- Closes the rear of a stepper motor, holds the rear bearing and lets the wires out. Datum: the stator's rear face, z = 0, z pointing away from it, y up.
- Stator: 85.5 mm square with cut-back corners, honed 53 mm bore (H5). The bearing must be within 0.05 mm of its axis, with every play and tolerance counted.
- Bearing 35 × 11 mm, from z = 0.5 to 11.5, free to slide. Behind it a 1.6 mm wave washer and a 0.5 mm shim, both 34.4 mm across, press with up to 110 N.
- Four M4 screws arrive through the stator at (38.4, 25.2) and its quarter turns and reach z = 9.8, each pulling 1.75 kN.
- Windings and a circuit board fill an octagon 39.8 mm from the axis, to z = 12.9, round an opening 56 mm across.
- Top wall: a rubber grommet with a U-shaped neck, 10.9 mm wide at z = 0, 10.2 mm at its end, z = 10.8.
- Radial load 80 N. Chips outside.
- 20,000 a year.

This is a closed cup, 17 mm deep, with thin walls and many features that all face the stator, so a die-cast A380 part suits it: one core forms the room, the boss and the four unthreaded blind holes. The room is an octagon 40.6 mm from the axis, which leaves a wall of about 2.2 mm and a floor of 2.6 mm.

The bearing boss hangs from the floor and carries eight ribs. They are turned to 52.99 mm and enter the bore by 2 mm. The joint face and the 35.01 mm seat are cut in the same chucking, so the bearing follows the bore. Ribs to js6 have at most 0.033 mm of play in the bore, the bearing has at most 0.029 mm in a seat to JS6, and the seat must run true to the ribs within 0.02 mm. Half of each adds up to 0.041 mm, inside the 0.05 mm allowed. The seat ends at z = 13.6, just room for bearing, washer and shim.

Each screw gets a thread 11.5 mm deep and uses about 9 mm of it, more than twice its diameter, which soft aluminium wants. The grommet's notch is open towards the stator: the rubber slides in and the stack shuts it in. The four unused lugs are cored out.

CAD program (CadQuery, mm):

```python
"""Rear bell, with the stator's rear face at z = 0.

STACK_FRONT, STACK_REAR, STACK_MID, ROTOR_REAR, REAR_BEARING and REAR_SEAT are places along the motor,
measured from its front flange and negative to the rear.
"""

from math import cos, hypot, radians, sin, tan
import cadquery as cq

FRAME = 86
FRONT_L, STACK_L, REAR_L = 19, 80, 17
BODY, RELIEF, RELIEF_R, SHOULDER_R = 85.5, 29, 7, 4.5  # across the flats; the corner reliefs, from the axis
STACK_FRONT = -FRONT_L
STACK_REAR = STACK_FRONT - STACK_L
STACK_MID = STACK_FRONT - STACK_L / 2
TIE_AT = (25.2, 38.4)  # the first of four, a quarter turn apart, seen from the motor's front; this bell is turned over, so its screws come at SPARE_HOLES
TIE_D = 4
M4_CORE_D = 3.3
TIE_TAPPED = 11.5
TIE_DRILLED = 13.5
DRAFT, CORE_DRAFT, STOCK, CAST_R, LEAD_IN, EDGE = 1, 2, 0.4, 1, 0.5, 0.3
ROOM, ROOM_R = 40.6, 4  # octagonal room for the end turns, from the axis to a side
REAR_FLOOR_T = 2.6
BOSS_D, RIB_W, SPIGOT_L = 41.5, 4.6, 2  # eight ribs on each bearing boss centre the bell in the stator's bore
SPIGOT_PLAY, SEAT_PLAY, SHOULDER_D = 0.01, 0.01, 29
CORED_D, CORED_DEPTH = 4.5, 14  # the four lugs without a screw are cored out
SHEET = 0.5
POLES = 8
BORE_D = 53
SETS = 3
CORE_SHEETS = 20
MAGNET_T = 3
SET_SPACER_T = 2
SEAT_SPARE = 1  # the shaft's seat for the rotor is this much longer than the rotor's cores, magnets and spacers together
CORE_L = CORE_SHEETS * SHEET
SET_L = 2 * CORE_L + MAGNET_T
ROTOR_L = SETS * SET_L + (SETS - 1) * SET_SPACER_T + SEAT_SPARE
ROTOR_REAR = STACK_MID - ROTOR_L / 2
BEARING_D = 35
BEARING_W = 11
SPACER_L = 3.5
WAVE_FITTED = 1.6
SHIM_T = 0.5  # picked from 0.1 to 0.9 for each stack's measured length, so that the wave washer presses with 90 to 110 N
REAR_BEARING = ROTOR_REAR - SPACER_L - BEARING_W
REAR_SEAT = REAR_BEARING - WAVE_FITTED - SHIM_T
NOTCH_W = 10.6
NOTCH_L = 10.8
NOTCH_R = 4.5


def polar(r, angle):
    return r * cos(radians(angle)), r * sin(radians(angle))


def turned(point, angle):
    x, y, *rest = point
    c, s = polar(1, angle)
    return (x * c - y * s, x * s + y * c, *rest)


def off_axis(vertex):
    return hypot(vertex.Center().x, vertex.Center().y)


def around(points, count):
    return [turned(p, 360 * k / count) for k in range(count) for p in points]


def rounded(corners):
    """A sketch through corners (x, y) or (x, y, radius)."""
    sketch = cq.Sketch().polygon([c[:2] for c in [*corners, corners[0]]])
    for radius in sorted({c[2] for c in corners if len(c) > 2}):
        spots = [cq.Vector(*c[:2]) for c in corners if c[2:] == (radius,)]
        sketch = (
            sketch.vertices()
            .filter(lambda v: any((v.Center() - s).Length < 1e-6 for s in spots))
            .fillet(radius)
            .reset()
        )
    return sketch


def ring(profile):
    """A solid of revolution about z through (r, z) or (r, z, radius)."""
    return cq.Workplane("XZ").placeSketch(rounded(profile)).revolve(360, (0, 0, 0), (0, 1, 0))


def body_corners(width):
    """The outline of stack and bells: a square with four relieved corners."""
    half = width / 2
    return around([(half, -RELIEF, SHOULDER_R), (half, RELIEF, SHOULDER_R), (RELIEF, RELIEF, RELIEF_R)], 4)


def octagon(apothem, radius):
    return rounded(around([(apothem, apothem * tan(radians(180 / POLES)), radius)], POLES))


TIE_HOLES = around([TIE_AT], 4)
SPARE_HOLES = around([TIE_AT[::-1]], 4)


def boss_sketch(grown):
    sketch = cq.Sketch().circle(BOSS_D / 2 + grown)
    for k in range(POLES // 2):
        sketch = sketch.rect(BORE_D + 2 * (STOCK + grown), RIB_W + 2 * grown, angle=360 * k / POLES)
    return (
        sketch.clean()
        .vertices().filter(lambda v: off_axis(v) > BORE_D / 2).fillet(LEAD_IN + grown).reset()
        .vertices().filter(lambda v: off_axis(v) < BOSS_D / 2 + grown + 0.1).fillet(2 * CAST_R - grown).reset()
    )


def bearing_boss(floor, seat):
    """The ribbed boss as cast, hanging from the floor at z = floor; the stack's face is z = 0."""
    tip, lean = -SPIGOT_L - STOCK, tan(radians(CORE_DRAFT))
    mouth, shoulder = BEARING_D / 2 - STOCK, seat - STOCK
    sections = [boss_sketch((z - tip) * lean).moved(cq.Location((0, 0, z))) for z in (tip, floor)]
    plate = cq.Workplane("XY", origin=(0, 0, floor)).circle(BORE_D / 2 + 3).extrude(LEAD_IN)
    return (
        cq.Workplane("XY")
        .placeSketch(*sections)
        .loft(ruled=True)
        .union(plate)
        .edges()
        .filter(lambda e: abs(e.Center().z - floor) < 1e-5 and e.Length() < BORE_D)
        .fillet(CAST_R)
        .cut(ring([(0, tip), (mouth, tip), (mouth - (shoulder - tip) * lean, shoulder, CAST_R), (SHOULDER_D / 2, shoulder),
                   (SHOULDER_D / 2 - (floor - shoulder) * lean, floor, CAST_R), (0, floor)]))
    )


def inner_cuts(seat):
    """What the lathe takes off a bell's inner side: joint face, spigot and bearing seat. The stack's face is z = 0."""
    spigot, bore, tip = (BORE_D - SPIGOT_PLAY) / 2, (BEARING_D + SEAT_PLAY) / 2, -SPIGOT_L
    return ring([(0, tip - 1), (FRAME, tip - 1), (FRAME, 0), (ROOM - 3, 0), (ROOM - 3, LEAD_IN), (spigot, LEAD_IN), (spigot, tip + LEAD_IN),
                 (spigot - LEAD_IN, tip), (bore + LEAD_IN, tip), (bore, tip + LEAD_IN), (bore, seat), (0, seat)])


def exit_notch():
    """The U in the rear bell's wall that takes the grommet; x across, y away from the stack."""
    lean = NOTCH_L / 2 * tan(radians(CORE_DRAFT))
    return rounded([(NOTCH_W / 2 + lean, -1), (NOTCH_W / 2 - lean, NOTCH_L, NOTCH_R), (-NOTCH_W / 2 + lean, NOTCH_L, NOTCH_R), (-NOTCH_W / 2 - lean, -1)])


def rear_outside():
    """The rear bell has its joint face at z = 0 and its closed end above."""
    return (
        cq.Workplane("XY", origin=(0, 0, -STOCK))
        .placeSketch(rounded(body_corners(BODY)))
        .extrude(REAR_L + STOCK, taper=DRAFT)
        .faces(">Z")
        .edges()
        .fillet(CAST_R)
    )


def rear_casting():
    floor = REAR_L - REAR_FLOOR_T
    room = (
        cq.Workplane("XY", origin=(0, 0, -STOCK))
        .placeSketch(octagon(ROOM, ROOM_R))
        .extrude(floor + STOCK, taper=CORE_DRAFT)
        .faces(">Z")
        .edges()
        .fillet(CAST_R)
    )
    notch = cq.Workplane("XZ", origin=(0, ROOM - 2, 0)).placeSketch(exit_notch()).extrude(-6)
    cored = (
        cq.Workplane("XY", origin=(0, 0, -STOCK))
        .pushPoints(TIE_HOLES)  # the bell is turned over, so these are the spare places
        .circle(CORED_D / 2)
        .extrude(CORED_DEPTH, taper=CORE_DRAFT)
    )
    return (
        rear_outside()
        .cut(room)
        .union(bearing_boss(floor, STACK_REAR - REAR_SEAT))
        .cut(notch)
        .cut(cored)
    )


bell = rear_casting().cut(inner_cuts(STACK_REAR - REAR_SEAT))
core, major = M4_CORE_D / 2, TIE_D / 2
screw_hole = ring([(0, 0), (major + EDGE, 0), (major, EDGE), (major, TIE_TAPPED), (core, TIE_TAPPED), (core, TIE_DRILLED),
                   (0, TIE_DRILLED + core * tan(radians(20)))])
for x, y in SPARE_HOLES:
    bell = bell.cut(screw_hole.translate((x, y, 0)))

result = bell
```
